- Joins a toy tiger's front right leg to its walking mechanism; one per toy, 200,000 a year.
- Depths run from the leg's seam toward the body; x to the tail, z up from the hip axis.
- Drive post, acetal, on the hip axis: 8.4 mm across and 7.6 over two flats at its end, which lies at depth 2.3; it widens by 0.55° a side toward the body. With the sole tilted 20° toe up, the flats lean 9° toward the tail.
- A crank pin, 5.4 mm across, turns inside the post and ends at depth 0.8. A 7 mm washer screwed on its end keeps the leg on.
- Outer half: 4.6 mm bosses stand 1.2 mm past the seam at (−30, −27.5) and (−7.5, −13.5), for 2.3 × 8 screws from this side.
- The body's wall beside the hip: depth 11.
- Torque about the hip when a child holds the foot: 0.3 N·m.

All the leg's torque comes in through the post, so the socket decides this part. It matches the post's flats and taper, 0.06 mm tight, and grips over 7.2 mm behind its lead-in. At 0.3 N·m the loaded halves of the two flats, each 1.8 × 7.2 mm, see about 20 MPa at the edge, which ABS carries. Turning the flats 9° in the mould sets the foot's angle, so nobody has to.

A floor 1.3 mm thick closes the socket. Its 5.7 mm hole clears the turning crank pin. The floor ends at depth 1.0, which leaves 0.2 mm under the washer: the leg stays on but is not clamped to a part that turns.

Beside the hip the shell is only 10.2 mm deep, 0.8 mm clear of the body.

It is injection moulded with 1.5 mm walls. Two 7.4 mm tubes sink the screw heads and nest the opposite bosses. The ankle disc is moulded on.

CAD program (CadQuery, mm):

```python
"""Front leg inner right."""

import math
import cadquery as cq


def sin(degrees):
    return math.sin(math.radians(degrees))


def cos(degrees):
    return math.cos(math.radians(degrees))


def tan(degrees):
    return math.tan(math.radians(degrees))


def toward(at, distance, angle):
    return (at[0] + distance * cos(angle), at[1] + distance * sin(angle))


def leaning(at, angle):
    """A plane at (x, z) on the leg's seam, whose normal leans from upright toward the tail."""
    return cq.Plane((at[0], 0, at[1]), (cos(angle), 0, -sin(angle)), (sin(angle), 0, cos(angle)))


WALL = 1.5
THIN_WALL = 1.3
DRAFT, BORE_DRAFT, SKIN_DRAFT = 0.7, 0.55, 1.5
RELIEF = 0.6
PRESS, LEAD_IN = 0.06, 0.4  # interference of plugs and hubs; chamfer where a pin finds its bore
CLEAR_D = 2.6
HEAD_ROOM_D = 5.0
BOSS_D, TUBE_D, SPIGOT, SEAT = 4.6, 7.4, 1.2, 1.5  # a boss nests in the tube opposite
CRANK, THROW, CRANK_ANGLE = (-3, 44.2), 2.5, 230  # the left pin's angle; the right one stands opposite
GUIDE = (CRANK[0], CRANK[1] + 8.3)
PIN_D = 5.7
POST_D, POST_END, POST_FLAT = 8.4, 33.5, 0.4
LEG_SEAM, LEG_INNER = 35.8, 10.2
HIP_R = 16.5  # the front lobe's crown is lower, to pass under its arch at the top of the crank's throw
LEG = dict(
    rows=[(-14, 8.5, 15.5, -9, 12, 2.7, 2.7, 0.5), (-17.7, 1, 8.5, -16, 11.7, 2.6, 2.6, 0.5), (-19.3, -7, 1.2, -21.8, 10.6, 2.5, 2.5, 0.5), (-22, -12.5, -4.3, -27.2, 10, 2.4, 2.4, 0.5), (-26.3, -17.5, -7.5, -31, 10.4, 2.4, 2.4, 0.5),
          (-33, -18.6, -9, -33.5, 11.2, 2.4, 2.4, 0.5), (-39.3, -22.2, -10.5, -36.5, 12, 2.4, 2.4, 0.5), (-43.2, -27.8, -11.8, -39.5, 12.3, 2.4, 2.4, 0.5), (-45.2, -34.5, -13.3, -44.5, 12.4, 2.4, 2.4, 0.5)],
    sole=((-12, -42.3), 19.9), ankle=(-15, -28, 10.4, 40), screws=[(-30, -27.5), (-7.5, -13.5)],
    cuff=[(-24.5, -9), (-23.3, -16), (-20.5, -22), (-15, -27), (-4, -32)], toe=[(-32.3, -13), (-50, -13), (-50, -40), (-37.5, -40)], heel=[(-17.5, -35), (-22, -44), (-7, -47), (-7, -37.5)],
)
CUFF_WIDTH, CUFF_BEAD_D, SOLE_WELT, SOLE_CAMBER, TOE_HALF, TOE_STEP = 1.6, 2.6, 2.2, 3, 4.5, (0.7, 0.4)  # the middle toe stands as a flat step
ANKLE_CAP_D = 7.8
ANKLE_RING_D = 11.5
ANKLE_KEY = (1.4, 2.6)

PIN = toward(CRANK, THROW, CRANK_ANGLE)
LEAN = math.degrees(math.atan2(GUIDE[0] - PIN[0], GUIDE[1] - PIN[1]))
SOLE_PLANE = leaning(LEG["sole"][0], 180 + LEG["sole"][1])
ANKLE_X, ANKLE_Z, ANKLE_DEPTH, ANKLE_TURN = LEG["ankle"]
ANKLE_PLANE = cq.Plane((ANKLE_X, -ANKLE_DEPTH, ANKLE_Z), (cos(ANKLE_TURN), 0, sin(ANKLE_TURN)), (0, -1, 0))


def inset(points, by):
    """An anticlockwise outline moved inward."""
    out = []
    for a, p, b in zip(points[-1:] + points[:-1], points, points[1:] + points[:1]):
        u, v = cq.Vector(p[0] - a[0], p[1] - a[1]).normalized(), cq.Vector(b[0] - p[0], b[1] - p[1]).normalized()
        step = (u + v) * (by / (1 + u.dot(v)))
        out.append((p[0] - step.y, p[1] + step.x))
    return out


def prism(points, near, far, draft):
    """An anticlockwise side outline drawn toward -y from depth near to depth far; it narrows by the draft."""
    last = inset(points, abs(far - near) * tan(draft))
    wires = [cq.Wire.makePolygon([cq.Vector(x, -depth, z) for x, z in outline], close=True) for outline, depth in ((points, near), (last, far))]
    return cq.Workplane(obj=cq.Solid.makeLoft(wires, True))


def oblong(x0, x1, z0, z1):
    return [(x0, z0), (x1, z0), (x1, z1), (x0, z1)]


def block(x0, x1, y0, y1, z0, z1, plane="XY"):
    return cq.Workplane(plane).workplane(offset=z0).moveTo(x0, y0).box(x1 - x0, y1 - y0, z1 - z0, centered=False)


def band(points, width, near=-3.0, far=60.0):
    """A curved strip on the side plane, drawn through the piece: a panel line or a raised seam."""
    line = cq.Edge.makeSpline([cq.Vector(x, z) for x, z in points])
    rails = []
    for way in (1, -1):
        rail = []
        for k in range(13):
            at, along = line.positionAt(k / 12), line.tangentAt(k / 12)
            rail.append((at.x - along.y * way * width / 2, at.y + along.x * way * width / 2))
        rails.append(rail)
    return (
        cq.Workplane("XZ", origin=(0, -near, 0))
        .spline(rails[0])
        .lineTo(*rails[1][-1])
        .spline(rails[1][-2::-1], includeCurrent=True)
        .close()
        .extrude(far - near)
    )


def rod(d, start, end, plane=cq.Plane.XY(), draft=0.0):
    """A cylinder along the plane's normal, d across at start; it narrows by the draft."""
    length, foot = end - start, cq.Vector(0, 0, start)
    if draft:
        solid = cq.Solid.makeCone(d / 2, d / 2 - length * tan(draft), length, foot)
    else:
        solid = cq.Solid.makeCylinder(d / 2, length, foot)
    return cq.Workplane(obj=solid.moved(plane.location))


def peg(at, d, near, far, draft=DRAFT):
    """A round post or hole at (x, z) from depth near, where it is d across, to depth far; it narrows by the draft."""
    return rod(d, 0, abs(far - near), cq.Plane((at[0], -near, at[1]), (1, 0, 0), (0, near - far, 0)), draft)


def lead_in(at, d, mouth, way=1, size=LEAD_IN):
    """The chamfer at the mouth of a bore that runs on outward (way 1) or toward the seam (way -1)."""
    return peg(at, d + 2 * size + 0.2, mouth - way * 0.1, mouth + way * (size + 0.1), 45)


def beyond(plane, level=0.0, draft=1.0):
    """All that lies above a leaning plane; its face falls away from the middle by the draft."""
    return block(-90, 90, -70, 10, 0, 90, cq.Plane(plane.location * cq.Location((0, 0, level), (1, 0, 0), draft)))


def arch(row, below):
    """One section of a pillow: a superellipse over the line from (x0, z0) to (x1, z1)."""
    x0, z0, x1, z1, high, full0, full1, crest = row
    a, b, up = cq.Vector(x0, below, z0), cq.Vector(x1, below, z1), cq.Vector(0, -high - below, 0)
    top, lean = a + (b - a) * crest, (b - a).normalized() * (up.Length * tan(SKIN_DRAFT))
    fine = []
    for k in range(401):
        end, inward, full = (a, lean, full0) if k <= 200 else (b, lean * -1, full1)
        rise, run = (abs(f(k * 0.45)) ** (2 / full) for f in (sin, cos))
        fine.append(top + (end + inward * rise - top) * run + up * rise)
    fine[0], fine[-1] = a, b
    run = [0]
    for p, q in zip(fine, fine[1:]):
        run.append(run[-1] + (q - p).Length)
    points = [a]
    for k in range(1, 14):
        s = run[-1] * k / 14
        i = sum(r <= s for r in run) - 1
        points.append(fine[i] + (fine[i + 1] - fine[i]) * ((s - run[i]) / (run[i + 1] - run[i])))
    points.append(b)
    ways = [(lean + up * way).normalized() * (run[-1] / 14) for way in (1, -1)]
    skin = cq.Edge.makeSpline(points, tangents=ways, parameters=list(range(15)), scale=False)
    return cq.Wire.assembleEdges([skin, cq.Edge.makeLine(b, a)])


def even(rows, count):
    """Rows at even steps, on curves that pass through the given ones and never overshoot them."""
    steps = [math.hypot((math.dist(a[:2], b[:2]) + math.dist(a[2:4], b[2:4])) / 2, (b[4] - a[4]) / 2) for a, b in zip(rows, rows[1:])]
    rates = [[(v - u) / h for u, v in zip(a, b)] for a, b, h in zip(rows, rows[1:], steps)]
    slopes = [rates[0], *([2 * p * q / (p + q) if p * q > 0 else 0 for p, q in zip(a, b)] for a, b in zip(rates, rates[1:])), rates[-1]]
    out = []
    for i in range(count):
        s, k = i * sum(steps) / (count - 1), 0
        while k < len(steps) - 1 and s > steps[k]:
            s, k = s - steps[k], k + 1
        t, h = s / steps[k], steps[k]
        out.append([(1 + 2 * t) * (1 - t) ** 2 * a + t * (1 - t) ** 2 * h * p + t * t * (3 - 2 * t) * b + t * t * (t - 1) * h * q for a, b, p, q in zip(rows[k], rows[k + 1], slopes[k], slopes[k + 1])])
    return out


def pillow(rows, dome, grow=0.0, count=26):
    """Half a sculpted body, rising toward -y from the side plane. Each row is a section: its two ends (x, z, x, z), its height,
    the fullness of each flank and the place of its crest. A dome of that depth closes it before the first row; grow moves the skin outward."""
    grown = []
    for k, row in enumerate(rows):
        before, after = rows[max(k - 1, 0)], rows[min(k + 1, len(rows) - 1)]
        ends = []
        for i in (0, 2):
            way = sum((cq.Vector(q[i] - p[i], q[i + 1] - p[i + 1]).normalized() for p, q in ((before, row), (row, after)) if p is not q), cq.Vector()).normalized()
            out = cq.Vector(row[i] - row[2 - i], row[i + 1] - row[3 - i]).normalized()
            normal = cq.Vector(-way.y, way.x) * math.copysign(1, way.x * out.y - way.y * out.x)
            step = out * (grow / out.dot(normal)) if k in (0, len(rows) - 1) else normal * grow
            ends += [row[i] + step.x, row[i + 1] + step.y]
        grown.append((*ends, row[4] + grow, *row[5:]))
    x0, z0, x1, z1, high, full0, full1, crest = grown[0]
    a, b = cq.Vector(x0, z0), cq.Vector(x1, z1)
    middle, out = a + (b - a) * crest, cq.Vector(z0 - z1, x1 - x0).normalized()
    out = out * math.copysign(dome + grow, out.dot(cq.Vector(x0 - grown[1][0], z0 - grown[1][1])))
    full, cap = min(full0, full1), []
    for turn in (9 * max(k, 0.35) for k in range(10)):
        wide, ahead = sin(turn), cos(turn)
        p, q = (middle + (e - middle) * wide + out * ahead for e in (a, b))
        cap.append((p.x, p.y, q.x, q.y, high * (1 - ahead**full) ** (1 / full), *(2 + (f - 2) * wide**2 for f in (full0, full1)), crest))
    return cq.Workplane(obj=cq.Solid.makeLoft([arch(row, 0.4) for row in even(cap + grown, count)]))


def near_side():
    return block(-150, 150, -100, 0, -150, 150)


def screw_tube(at, joint=SPIGOT):
    """The tube that a screw's head sinks into, the well for the head, and the bore with the boss's nest."""
    well = peg(at, HEAD_ROOM_D, joint + SEAT, 50, -DRAFT)
    bore = peg(at, CLEAR_D, joint - 2, joint + 2, 0).union(peg(at, BOSS_D + 0.2, joint - 2, joint, 0))
    return peg(at, TUBE_D, joint - SPIGOT, 50, -DRAFT), well, bore


def leg_form(grow=0.0):
    """Half a leg; the inner half is flatter where it lies in the hip recess."""
    rows = [(*row[:4], min(row[4], LEG_INNER - 0.1 * k) if k < 4 else row[4], *row[5:]) for k, row in enumerate(LEG["rows"])]
    return pillow(rows, HIP_R, grow, 28).cut(beyond(SOLE_PLANE, min(grow, 0), SOLE_CAMBER))


def post_section(end, root, grow=0.0):
    """The flatted, slightly tapered post that keys a leg."""
    flats = (POST_D + grow) / 2 - POST_FLAT
    return peg((0, 0), POST_D + grow, end, root, -BORE_DRAFT).intersect(prism(oblong(-flats, flats, -9, 9), end, root, -BORE_DRAFT))


def cuff_bead(form):
    """The boot's rolled edge, from the instep to the ankle ring."""
    line = cq.Edge.makeSpline([cq.Vector(x, 1, z) for x, z in LEG["cuff"]])
    curtain = cq.Face.makeRuledSurface(line, line.translate(cq.Vector(0, -20, 0)))
    section = max(curtain.intersect(form.val()).Edges(), key=lambda e: e.Length())
    points = [section.positionAt(k / 60) for k in range(61)]
    if points[0].x > points[-1].x:
        points.reverse()
    last = next(k for k, p in enumerate(points) if math.dist((p.x, p.z), (ANKLE_X, ANKLE_Z)) < ANKLE_RING_D / 2 - 0.7)
    path = cq.Edge.makeSpline([points[0] + cq.Vector(0, 1, 0), *(points[round(last * k / 5)] for k in range(1, 6))])
    start, ahead = path.positionAt(0), path.tangentAt(0)
    inward = line.tangentAt(0).cross(ahead).cross(ahead)
    return cq.Workplane(cq.Plane(start, inward * -1, ahead)).circle(CUFF_BEAD_D / 2).sweep(path, transition="transformed")


def leg_outside():
    """Half a leg with its cuff, toe cap, heel, welt and ankle ring."""
    form, raised = leg_form(), leg_form(RELIEF)
    trim = (
        block(-50, 50, -30, 3, -SOLE_WELT, 2, SOLE_PLANE)
        .union(band(LEG["cuff"], CUFF_WIDTH))
        .union(prism(LEG["toe"], -3, 30, 2))
        .union(prism(LEG["heel"], -3, 30, 2))
    )
    cone = cq.Solid.makeCone(ANKLE_RING_D / 2 + 0.4, ANKLE_RING_D / 2, 6.3, cq.Vector(0, 0, -5.5))
    ring = cq.Workplane(obj=cone.moved(ANKLE_PLANE.location)).faces("<Y").edges().fillet(0.7)
    ahead, up = TOE_STEP
    toes = raised.translate(SOLE_PLANE.xDir * ahead - SOLE_PLANE.zDir * up).intersect(prism(inset(LEG["toe"], 3), -3, TOE_HALF, 4))
    return (
        form.union(raised.intersect(trim))
        .union(toes)
        .union(cuff_bead(form))
        .union(ring.intersect(leg_form(3)))
        .intersect(near_side())
    )


def leg_socket():
    return post_section(LEG_SEAM - POST_END, 15, -PRESS).rotate((0, 0, 0), (0, 1, 0), LEAN)


def inner_leg():
    """Drawn as the right one, whose inner face looks toward -y."""
    floor = LEG_SEAM - POST_END - THIN_WALL
    socket = peg((0, 0), POST_D + 2.8, floor, 15, -DRAFT)
    tubes = [screw_tube(at) for at in LEG["screws"]]
    room = leg_form(-WALL).cut(socket).cut(rod(ANKLE_CAP_D + 2.4, 0.4 - WALL, 5, ANKLE_PLANE, -5))
    for tube, _, _ in tubes:
        room = room.cut(tube)
    shell = leg_outside().cut(room).union(socket.intersect(block(-9, 9, -3, 3, -9, 9)))
    for _, well, bore in tubes:
        shell = shell.cut(well).cut(bore)
    return (
        shell.cut(leg_socket())
        .cut(peg((0, 0), PIN_D, floor - 1, 5, 0))
        .cut(lead_in((0, 0), POST_D + 0.1, LEG_INNER, -1, 0.6))
        .cut(rod(ANKLE_CAP_D + 0.8, 0.4, 4, ANKLE_PLANE).cut(ankle_blank(-0.5, 5, ANKLE_PLANE)))  # the ankle disc, moulded on
    )


def ankle_blank(play=0.0, height=1.3, plane=cq.Plane.XY()):
    width, length = ANKLE_KEY
    key = block(ANKLE_CAP_D / 2 - length + play, 9, -width / 2 + play, width / 2 - play, -1, 9, plane)
    return rod(ANKLE_CAP_D + 2 * play, 0, height, plane).cut(key)


result = inner_leg()
```
